An air hose and a cable run along a robot's wrist and must be held clear of a belt cover there. The bar that carries their clamp is to be designed.
- It stands on two sleeves, 10 mm across and 30 mm high, on the cover's own M6 screws, which are 132.7 mm apart.
- Between the sleeves the cover rises to 26 mm above their feet.
- The clamp sits midway. It is 52 mm long and 16 wide, and its two M6 screws are 38 mm apart. They come from above, and nobody can reach a nut beneath.
- Their tips may pass the bar's underside by 3 mm.
- A snagged hose may pull with 200 N, straight off the bar.
- Damp and sawdust; 400 a year.

With no room for nuts, the clamp's threads must be in the bar itself, and that sets its thickness. I take 6 mm of S355, which gives an M6 screw six turns of thread. Aluminium of that thickness would hold a thread less well when the clamp is opened often.

The bar is a flat strip, 20 mm wide with round ends, cut by laser with its two 6.6 mm end holes. The two M6 threads are then drilled and tapped in a jig. It is tumbled and zinc-plated.

Under a 200 N pull, each clamp screw takes 100 N, 47 mm from the nearer sleeve. Across the thread, where 14 mm of width remains, the stress is 6 x 4,730 / (14 x 6²) = 56 MPa. The underside lies 4 mm above the cover, so screw tips 3 mm long still clear it.

CAD program (build123d, mm):

```python
"""Hose bar. It stands on two of the right cover's screws."""

import math
from collections import namedtuple
from build123d import *

PITCH = {3: 0.5, 4: 0.7, 5: 0.8, 6: 1, 8: 1.25, 10: 1.5, 12: 1.75, 16: 2, 24: 3}
TAP_DRILL = {3: 2.5, 4: 3.3, 5: 4.2, 6: 5, 8: 6.8, 10: 8.5, 12: 10.2, 16: 14, 24: 21}
CLEAR = {3: 3.4, 4: 4.5, 5: 5.5, 6: 6.6, 8: 9, 10: 11, 12: 13.5, 16: 17.5, 24: 26}
TRACK_R = 280
Clamp = namedtuple("Clamp", "bore width length rise screws beside", defaults=(0,))
CLAMP = {"Cable": Clamp(48, 80, 30, 32, 66), "Air": Clamp(72, 60, 20, 44, 44, 48), "Bridge": Clamp(56, 122, 30, 35, 108), "Hose": Clamp(18, 52, 16, 20, 38)}
CABLE_CLAMP, AIR_CLAMP, BRIDGE_CLAMP, HOSE_CLAMP = CLAMP.values()
CHEEK_R = 88
CHEEK_TAIL_R = 69
COVER_INSET = 9
HOSE_BAR_X = -160
HOSE_BAR_W = 20
HOSE_BAR_T = 6
BEND_APEX = -240
X, Y, Z = Vector(1, 0, 0), Vector(0, 1, 0), Vector(0, 0, 1)
WAY = {"+X": X, "-X": -X, "+Y": Y, "-Y": -Y, "+Z": Z, "-Z": -Z}
CENTRE = ((0, 0),)
CUT = Mode.SUBTRACT


def point(axis, level, u=0, v=0):
    """The point at level along an axis; u and v are its other two coordinates, in the order x, y, z."""
    return Vector({"X": (level, u, v), "Y": (u, level, v), "Z": (u, v, level)}[axis])


def spots(way, level, points=CENTRE):
    """Places on a face that looks along way, each with its z pointing out of the face."""
    return [Location(Plane(point(way[1], level, *p), Y if way[1] == "X" else X, WAY[way])) for p in points]


def circle_of(pcd, angles, centre=(0, 0)):
    """Points on a pitch circle: at these angles, or so many evenly, straddling the axes."""
    if isinstance(angles, int):
        angles = [(k + 0.5) * 360 / angles for k in range(angles)]
    return [(centre[0] + pcd / 2 * math.cos(math.radians(a)), centre[1] + pcd / 2 * math.sin(math.radians(a))) for a in angles]


def corners(w, h, centre=(0, 0), *radius):
    return [(centre[0] + i * w / 2, centre[1] + j * h / 2, *radius) for i, j in ((-1, -1), (1, -1), (1, 1), (-1, 1))]


def sheet_at(axis, level):
    return {"X": Plane.YZ.offset(level), "Y": Plane.XZ.offset(-level), "Z": Plane.XY.offset(level)}[axis]


def drawn(plane, points):
    """A polygon; a third number rounds that corner."""
    with BuildSketch(plane) as sketch:
        with BuildLine():
            Polyline([p[:2] for p in points], close=True)
        make_face()
        for p in points:
            if len(p) > 2:
                fillet(sketch.vertices().sort_by_distance((*p[:2], 0))[0], p[2])
    return sketch.sketch


def outline(axis, level, points):
    return drawn(sheet_at(axis, level), points)


def discs(axis, level, d, points=CENTRE, bore=0):
    with BuildSketch(sheet_at(axis, level)) as sketch:
        with Locations(*points):
            Circle(d / 2)
            if bore:
                Circle(bore / 2, mode=CUT)
    return sketch.sketch


def track(axis, level, a, ra, b, rb):
    """Two circles and their tangents."""
    a, b = Vector(a), Vector(b)
    along = (b - a).normalized()
    left, right = (along.rotate(Axis.Z, s * math.degrees(math.acos((ra - rb) / (b - a).length))) for s in (1, -1))
    with BuildSketch(sheet_at(axis, level)) as sketch:
        with BuildLine():
            ThreePointArc(a + left * ra, a - along * ra, a + right * ra)
            Line(a + right * ra, b + right * rb)
            ThreePointArc(b + right * rb, b + along * rb, b + left * rb)
            Line(b + left * rb, a + left * ra)
        make_face()
    return sketch.sketch


def sector(level, width, arc, corner):
    """A piece of a ring of mean radius TRACK_R, so many degrees long, about +x."""
    inner, outer = (circle_of(2 * TRACK_R + side * width, (-arc / 2, 0, arc / 2)) for side in (-1, 1))
    with BuildSketch(Plane.XY.offset(level)) as sketch:
        with BuildLine():
            ThreePointArc(*outer)
            Line(outer[2], inner[2])
            ThreePointArc(*inner[::-1])
            Line(inner[0], outer[0])
        make_face()
        fillet(sketch.vertices(), corner)
    return sketch.sketch


def half_section(axis, points, centre=(0, 0)):
    """What revolve takes: points as radius and level, and the axis."""
    origin, along, out = point(axis, 0, *centre), WAY["+" + axis], Z if axis != "Z" else X
    return drawn(Plane(origin, out, out.cross(along)), points), Axis(origin, along)


Cut = namedtuple("Cut", "kind label places d depth above inner length", defaults=(0, 0))


def tapped(label, places, m, depth):
    return Cut("tap", label, places, m, depth, 0)


def removed(cuts):
    """The metal that these features take away."""
    solids = []
    for cut in cuts:
        r, top = cut.d / 2, cut.above + 0.5
        with BuildPart() as tool:
            if cut.kind == "plane":
                extrude(outline("Z", 0, corners(cut.length, cut.d)), top, Z)
            elif cut.kind == "slot":
                extrude(track("Z", -cut.depth, (r - cut.length / 2, 0), r, (cut.length / 2 - r, 0), r), cut.depth + top, Z)
            elif cut.kind == "sector":
                extrude(sector(-cut.depth, cut.d, cut.length, cut.inner), cut.depth + top, Z)
            elif cut.kind == "notch":
                loft([track("Z", z, (-cut.length / 2, 0), r + z, (cut.length / 2, 0), r + z) for z in (0.05 - cut.depth, top)])
            elif cut.kind == "bore" and not cut.above:
                revolve(*half_section("Z", [(0, -cut.depth), (r, -cut.depth), (r, -0.5), (r + 1, 0.5), (0, 0.5)]))
            else:
                extrude(discs("Z", -cut.depth, cut.d, bore=cut.inner * (cut.kind == "shoulder")), cut.depth + top, Z)
            if cut.kind == "tap":
                extrude(discs("Z", -cut.depth, TAP_DRILL[cut.d]), 2 * PITCH[cut.d], -Z)
            if cut.kind == "ream":
                pilot, floor = r - 0.25, -cut.depth - 1
                tip = floor - (pilot - 0.2) * math.tan(math.radians(20))
                revolve(*half_section("Z", [(0, tip), (0.2, tip), (pilot, floor), (pilot, -cut.depth), (0, -cut.depth)]))
        solids += [place * tool.part.solid() for place in cut.places]
    return solids


def clamp_screws(clamp, places, level=0):
    return [place * Pos(0, side * clamp.screws / 2, level) for place in places for side in (-1, 1)]


WRIST_COVER_HOLES = [*circle_of(2 * (CHEEK_R - COVER_INSET), (-85, -30, 30, 85)), *circle_of(2 * (CHEEK_TAIL_R - COVER_INSET), (95, 150, 210, 265), (BEND_APEX, 0)),
                     *((x, side * (CHEEK_R - COVER_INSET - x / BEND_APEX * (CHEEK_R - CHEEK_TAIL_R))) for x in (-80, HOSE_BAR_X) for side in (-1, 1))]
HOSE_BAR_HOLES = [(0, y) for _, y in WRIST_COVER_HOLES[-2:]]
HOSE_BAR_CUTS = [tapped("clamp screws", clamp_screws(HOSE_CLAMP, spots("+Z", HOSE_BAR_T)), 6, HOSE_BAR_T + 2)]
cuts = HOSE_BAR_CUTS

with BuildPart() as bar:
    extrude(track("Z", 0, HOSE_BAR_HOLES[0], HOSE_BAR_W / 2, HOSE_BAR_HOLES[1], HOSE_BAR_W / 2), HOSE_BAR_T, Z)
    extrude(discs("Z", 0, CLEAR[6], HOSE_BAR_HOLES), HOSE_BAR_T, Z, mode=CUT)
    if cuts:
        add(removed(cuts), mode=CUT)

result = bar.part
```
